To set a stacker's width, screws push and pull two long steel box beams. The bronze nut of each screw needs a firm seat on the beam's side.

- Beam side: 5 mm steel wall, flat over 160 mm of height, with a 48 mm hole for the screw. Plates stand on it 130 mm either side of the screw.
- Screw: 40 mm diameter, square to the wall.
- Nut: round flange of 95 mm diameter, 16 mm thick, with four M8 × 30 screws in a square on a 78 mm circle. Its body points away from the beam.
- Thrust: up to 10 kN either way if the beam jams.
- The nut must come off for replacement.

Sixteen a year.

The wall alone would give an M8 screw only four turns of thread and would bulge under the nut. A welded pad solves both. It is laser cut from 15 mm S235, 130 mm square, and tapped afterwards.

The nut's screws reach 14 mm past its flange, so a 15 mm pad uses their full length, with about eleven turns each. At 10 kN each screw carries 2.5 kN, or 68 MPa.

The 130 mm square reaches 17.5 mm beyond the nut's flange, so the weld stays clear of the seat, and it fits the flat part of the wall with 15 mm above and below. The centre hole repeats the wall's 48 mm and leaves 4 mm round the screw, so only the nut touches it. The corners have a 10 mm radius, so the weld can run round without stopping.

The model, in CadQuery:

```python
"""Nut pad."""

import math
import cadquery as cq

BOTH = (1, -1)


def corners(dx, dy):
    return [(i * dx, j * dy) for i in BOTH for j in BOTH]


def on_circle(d):
    return corners(d / math.sqrt(8), d / math.sqrt(8))


TR40 = {"circle": 78, "screw": 8}
SCREW_HOLE = 48
NUT_PAD = (130, 130, 15)

result = (
    cq.Workplane("XY")
    .box(*NUT_PAD)
    .edges("|Z")
    .fillet(10)
    .faces(">Z")
    .workplane(origin=(0, 0, 0))
    .hole(SCREW_HOLE)
    .pushPoints(on_circle(TR40["circle"]))
    .hole(TR40["screw"])
)
```
